This part joins a robot's pedestal to the force sensor that feels people push the arm. Measure from the centre of the pedestal's top.

- Below: a flat steel flange, 650 mm square and 47 thick, on a square column 510 across. You may drill and tap it.
- Above: the sensor's flexure stands on a ring 420 to 490 across. There it is 46 thick, with twelve 17.5 holes on a 455 circle, at 22.5°, 45° and 67.5° in each quarter, and two 12 mm dowel holes at ±227.5 on the X axis.
- Two circuit boards, 100 × 52, lie tangentially at radius 282, at 120° and 300°, each under a screwed cover. Each board stands on four M3 studs, 5 long and 90 × 42 apart. Four M4 screws, 121 × 50 apart, hold its cover and reach 9 into your part.
- A skirt of 672 inside diameter hangs from the arm, down to 52 above the pedestal. It must never touch.

About 500 kg rests here, with a tilting peak of 4,000 N m. Any slip or warp reads as a false push. We build 300 a year.

The sensor needs a flat, stiff seat that cannot creep. I use S355 plate, flame-cut, faced, drilled through a jig and ground on both sides. At 300 a year that needs no other tooling.

It is 48 thick, so the hanging skirt clears it by 4. It matches the flange at 650 square, which puts twelve M16 screws in the corners, 300 and 250 from the middle, where their lever is longest. Eight M20 screws sit further in, with heads sunk 2 below the face.

The flexure's twelve M16 threads are 27 deep. The tilting peak adds 4 × 4,000 / (12 × 0.455) = 2.9 kN to the worst screw, little for an M16.

Two pins at ±290 place the plate on the pedestal, and two at ±227.5 place the flexure. M3 and M4 threads take the boards and their covers. The plate also has a 120 centre hole, eight spare M16 threads and four small edge notches.

CAD program (FreeCAD, mm):

```python
"""Sensor base plate. Here z is measured from the floor: the pedestal's top, from which the brief measures, lies at z = 300."""

import math

import FreeCAD as App
import Part
from FreeCAD import Vector

Z = Vector(0, 0, 1)
PITCH = {3: 0.5, 4: 0.7, 5: 0.8, 6: 1, 8: 1.25, 10: 1.5, 12: 1.75, 16: 2, 20: 2.5}
TAP_DRILL = {3: 2.5, 4: 3.3, 5: 4.2, 6: 5, 8: 6.8, 10: 8.5, 12: 10.2, 16: 14, 20: 17.5}
CLEARANCE = {3: 3.4, 4: 4.5, 5: 5.5, 6: 6.6, 8: 9, 10: 11, 12: 13.5, 16: 17.5, 20: 22}
COUNTERBORE = {4: 8, 5: 10, 6: 11, 8: 15, 10: 18, 12: 20, 16: 26, 20: 36}
TIGHT = 0.02


def polar(r, angle):
    return r * math.cos(math.radians(angle)), r * math.sin(math.radians(angle))


def corners(points):
    """The points, and their likes in the other three quarters."""
    return [(sx * x, sy * y) for sx, sy in ((1, 1), (-1, 1), (-1, -1), (1, -1)) for x, y in points]


def blind_hole(d, core, depth, drilled):
    """A cutter with its mouth at the origin, going down. drilled: how deep the drill's full diameter goes."""
    tip = core / 2 * math.tan(math.radians(20))
    return Part.makeCylinder(d / 2, depth, Vector(0, 0, -depth)).multiFuse([
        Part.makeCylinder(core / 2, drilled - depth, Vector(0, 0, -drilled)),
        Part.makeCone(0, core / 2, tip, Vector(0, 0, -drilled - tip)),
    ])


def tapped_hole(size, depth):
    return blind_hole(size, TAP_DRILL[size], depth, depth + round(2 * PITCH[size], 1))


def screw_hole(size, length, grip):
    """The tapped hole for a screw whose head bears grip above it."""
    return tapped_hole(size, math.ceil(length - grip + 1.5 * PITCH[size]))


def reamed_hole(d, depth):
    return blind_hole(d, round(d) - 0.2, depth, depth + 0.5)


PLATE = 650
PEDESTAL_TOP = 300
THICK_PLATE = 48
SENSOR_HOLE = 120
SENSOR_FLOOR = PEDESTAL_TOP + THICK_PLATE
SENSOR_CHAMFER, SENSOR_NOTCH = 10, (181, 16, 5)  # notch: from the middle, wide, deep
CORNER_BOLTS, SUNK_BOLTS, LEG_HOLES = [(300, 300), (250, 300), (300, 250)], [(232, 272), (272, 232)], [(180, 300), (300, 180)]
SENSOR_BOLT = 16
SENSOR_SUNK_BOLT, SUNK_GRIP = 20, 26
FLEXURE_HIGH = 46
RIM_CIRCLE = 455
RIM_BOLTS = corners([polar(RIM_CIRCLE / 2, a) for a in (22.5, 45, 67.5)])
SEAT_DOWEL = (12, 30, 14)  # across, long, and in the upper piece
FLANGE_DOWELS, RIM_DOWELS = [(290, 0), (-290, 0)], [(RIM_CIRCLE / 2, 0), (-RIM_CIRCLE / 2, 0)]
BOARD_HOLES = corners([(45, 21)])
BOARD_ANGLES, BOARD_R = (120, 300), 282  # outside the flexure, just inside the skirt
BOARD_COVER_HIGH = 36
BOARD_COVER_SCREWS = corners([(60.5, 25)])


def on_floor(cutter, points):
    return [cutter.translated(Vector(x, y, SENSOR_FLOOR)) for x, y in points]


def at_boards(points):
    """The points of a board, at each of the boards' seats."""
    places = []
    for a in BOARD_ANGLES:
        turn = App.Rotation(Z, a + 90)
        for x, y in points:
            p = turn.multVec(Vector(x, y - BOARD_R, 0))
            places.append((p.x, p.y))
    return places


def sensor_plate_outline():
    half, (y, wide, deep) = PLATE / 2, SENSOR_NOTCH
    quarter = [(half, y - wide / 2), (half - deep, y), (half, y + wide / 2), (half, half - SENSOR_CHAMFER), (half - SENSOR_CHAMFER, half)]
    points = [Vector(sx * a, sy * b, PEDESTAL_TOP) for sx, sy in ((1, 1), (-1, 1), (-1, -1), (1, -1)) for a, b in quarter[::sx * sy]]
    return Part.Face(Part.makePolygon(points + points[:1]))


def sensor_plate_cuts():
    cuts = [Part.makeCylinder(SENSOR_HOLE / 2, THICK_PLATE, Vector(0, 0, PEDESTAL_TOP))]
    for x, y in corners(CORNER_BOLTS):
        cuts.append(Part.makeCylinder(CLEARANCE[SENSOR_BOLT] / 2, THICK_PLATE, Vector(x, y, PEDESTAL_TOP)))
    for x, y in corners(SUNK_BOLTS):
        hole = Part.makeCylinder(CLEARANCE[SENSOR_SUNK_BOLT] / 2, SUNK_GRIP, Vector(x, y, PEDESTAL_TOP))
        sink = Part.makeCylinder(COUNTERBORE[SENSOR_SUNK_BOLT] / 2, THICK_PLATE - SUNK_GRIP, Vector(x, y, PEDESTAL_TOP + SUNK_GRIP))
        cuts.append(hole.fuse(sink))
    cuts += on_floor(screw_hole(16, 70, FLEXURE_HIGH), RIM_BOLTS)

    # The plate is set down on the flange's dowels, and keeps the rim's
    across, long, upper = SEAT_DOWEL
    slid_over = reamed_hole(across, upper + 2).rotated(Vector(0, 0, 0), Vector(1, 0, 0), 180)
    cuts += [slid_over.translated(Vector(x, y, PEDESTAL_TOP)) for x, y in FLANGE_DOWELS]
    cuts += on_floor(reamed_hole(across - TIGHT, long - upper), RIM_DOWELS)

    cuts += on_floor(tapped_hole(16, 25), corners(LEG_HOLES))
    cuts += on_floor(tapped_hole(3, 7), at_boards(BOARD_HOLES))
    cuts += on_floor(screw_hole(4, 45, BOARD_COVER_HIGH), at_boards(BOARD_COVER_SCREWS))
    return cuts


def make_sensor_base_plate():
    plate = sensor_plate_outline().extrude(Z * THICK_PLATE)
    return plate.cut(sensor_plate_cuts()).removeSplitter()


result = make_sensor_base_plate()
Part.show(result)
```
